Design the pin that carries a floor jack's saddle bracket on its lifting arm. Measured from the middle plane to each side, the arm's greased bronze bushes, 40 mm in bore, lie at 25.5 to 65.5 mm, the bracket's cheeks with 40.3 mm holes at 66.5 to 86.5 mm, and the frame's side plates at 120 mm. The arm turns 62° against the bracket at each lift. A centred load puts 73.5 kN on each cheek; the worst off-centre load puts about 170 kN on one. The pin must stay in place yet come out for new bushes. It works in wet and grit, and 1,000 are made a year.

Bending between cheek and bush governs. With the forces at the middle of each, 31 mm apart, a centred load gives 73.5 kN × 31 / 6,240 mm³ = 365 MPa in a 39.9 mm pin. The worst off-centre load gives about 845 MPa, above the roughly 750 MPa yield of 42CrMo4 quenched and tempered to 30 HRC. That is an upper bound, because a bending pin bears nearer the gap, but it rules out a mild steel and should be proved by test.

The pin is turned from bar and blackened. It is plain from end to end, so it can be driven out to either side once the arm is raised, and propped, with the pin above the side plates; with the arm down they block it. Two grooves, 37.5 mm in diameter and starting 87 mm from the middle, take standard 40 mm circlips just outside the cheeks.

The length is 189 mm. This leaves over 5 mm of shoulder outside each groove and 25 mm to the side plates. Chamfered ends help it into the bushes.

CAD program (CadQuery, mm):

```python
"""Bracket pin."""

import cadquery as cq

FIT = 0.1
BRACKET_X = 66.5
BRACKET_T = 20
PIN_D = 40
BRACKET_HALF = BRACKET_X + BRACKET_T
CLIPS = {35: (33, 1.5), 40: (37.5, 1.75), 50: (47, 2)}  # DIN 471: groove diameter and thickness

d, (root, thick) = PIN_D - FIT, CLIPS[PIN_D]

groove = (
    cq.Workplane("XY", origin=(0, 0, BRACKET_HALF + 0.5))
    .circle(PIN_D / 2 + 1)
    .circle(root / 2)
    .extrude(thick + 0.1)
)

pin = (
    cq.Workplane("XY")
    .cylinder(2 * (BRACKET_HALF + 8), d / 2)
    .faces("<Z or >Z")
    .edges()
    .chamfer(1)
    .cut(groove)
    .cut(groove.mirror("XY"))
)

result = pin
```
